Inside a fuse holder, one conductor has to grip the upper cap of the fuse link and lead its current to a screw clamp. Heights are from the middle of the mounting rail, depths forward from its face.
- Cap: 10.3 mm diameter, upright axis at depth 35, from height 4 to 14. It swings in from the front and must be held there, yet come out by hand.
- Clamp: centred at height 34, 8 mm long, with a window 6 mm wide. An M4 screw presses on the conductor, whose back must lie at depth 25, with the wire behind it.
- The plastic case can hold the conductor between two ribs, at heights 26.05 and 28.55, where there is 11.1 mm of width.
- Current: 10 A all day, in air of 59 °C.
- The link is changed rarely, but must still be gripped after twenty years.
- 58,000 a year.

The same strip must conduct and act as a spring for twenty years, which points to phosphor bronze; plain copper is a poor spring. At 58,000 a year it is stamped and formed in a progressive die, then silver plated to keep the resistance at the cap low.

Two jaws, 6 mm long, rise from a common floor. They are formed 0.3 mm inside the cap's surface on each side, so the cap spreads them and they press back. They wrap past the cap's middle and close in before it, which holds the link in place. Their tips flare outward by 25° to guide the cap in from the front.

A tail, 5.6 × 0.8 mm, runs into the clamp with 0.2 mm to spare on each side of its window. It carries 10 / 4.5 = 2.2 A/mm².

Partway along, the tail widens to an 11 × 2.5 mm tab. This fits between the case's two ribs, so pulling on the wire doesn't shift the jaws.

CAD program (CadQuery, mm):

```python
"""Upper contact. The cap comes in from the front, and the jaws wrap past its middle."""

import math
import cadquery as cq

RIB = 1.2
PLAY = 0.25
FUSE_D = 10.3
FUSE_Y = -5
FUSE_Z = 35
CONTACT_T, CONTACT_W, CONTACT_Z, JAW_L, JAW_GRIP, JAW_OFF = 0.8, 5.6, 25, 6, 0.3, 15.5
JAW_LEAN, JAW_WRAP, JAW_FLARE = 3, 15, 25  # degrees
CONTACT_TAB = (11, 2.5)
JAW_BEND = 2.5 * CONTACT_T
CAGE = (10, 8, 14)
CLAMP_Y = 34


def bent(plane, points, t, radii):
    """The section of a sheet of thickness t that is bent along a middle line."""
    points = [cq.Vector(*p) for p in points]
    legs = [(b - a).normalized() for a, b in zip(points, points[1:])]
    normals = [cq.Vector(0, 0, 1).cross(leg) * (t / 2) for leg in legs]

    # each side runs from end to end, with the two ends of every bend between
    sides = []
    for s in (1, -1):
        side = [points[0] + normals[0] * s]
        for i, radius in enumerate(radii):
            cut = radius * math.tan(legs[i].getAngle(legs[i + 1]) / 2)
            side.append(points[i + 1] - legs[i] * cut + normals[i] * s)
            side.append(points[i + 1] + legs[i + 1] * cut + normals[i + 1] * s)
        side.append(points[-1] + normals[-1] * s)
        sides.append(side)

    there, back = sides[0], sides[1][::-1]
    section = plane.moveTo(there[0].x, there[0].y)
    for side in (there, back):
        if side is back:
            section = section.lineTo(side[0].x, side[0].y)
        for a, b in zip(side[1:-1:2], side[2:-1:2]):
            section = section.lineTo(a.x, a.y).tangentArcPoint((b.x, b.y), relative=False)
        section = section.lineTo(side[-1].x, side[-1].y)
    return section.close()


def flipped(points):
    """The mirror image of a line of points."""
    return [(-x, y) for x, y in reversed(points)]


def both_sides(points):
    """A line of points on the right, carried on by its mirror image."""
    return [*points, *flipped(points)]


def turned(point, angle, about=(0, 0)):
    """A point (x, z), given from a pivot, after a turn about that pivot."""
    c, s = math.cos(math.radians(angle)), math.sin(math.radians(angle))
    return about[0] + point[0] * c - point[1] * s, about[1] + point[0] * s + point[1] * c


def fuse_contact(jaw, radii):
    """Two jaws along the line jaw, drawn JAW_GRIP into the cap, and a tail into the cage at CLAMP_Y."""
    y = FUSE_Y + JAW_OFF
    end = CLAMP_Y + CAGE[1] / 2
    tab_y = CLAMP_Y - CAGE[1] / 2 - PLAY - RIB - CONTACT_TAB[1] / 2  # lies between two ribs of each shell
    jaws = bent(
        cq.Workplane("XZ", origin=(0, y, 0)), both_sides(jaw), CONTACT_T, radii + radii[::-1]
    ).extrude(JAW_L / 2, both=True)
    tail = (
        cq.Workplane("XY", origin=(0, (y + end) / 2, CONTACT_Z))
        .rect(CONTACT_W, end - y)
        .extrude(CONTACT_T)
    )
    tab = cq.Workplane("XY", origin=(0, tab_y, CONTACT_Z)).rect(*CONTACT_TAB).extrude(CONTACT_T)
    return jaws.union(tail).union(tab)


seat, floor = FUSE_D / 2 + CONTACT_T / 2, CONTACT_Z + CONTACT_T / 2
apex = turned((seat / math.cos(math.radians(JAW_WRAP + JAW_LEAN) / 2), 0), (JAW_WRAP - JAW_LEAN) / 2, (-JAW_GRIP, FUSE_Z))
neck = turned((0, 2.2), JAW_WRAP, apex)
jaw = [turned((0, 2), -JAW_FLARE, neck), neck, apex, (apex[0] - (apex[1] - floor) * math.tan(math.radians(JAW_LEAN)), floor)]

result = fuse_contact(jaw, [JAW_BEND, seat, JAW_BEND])
```
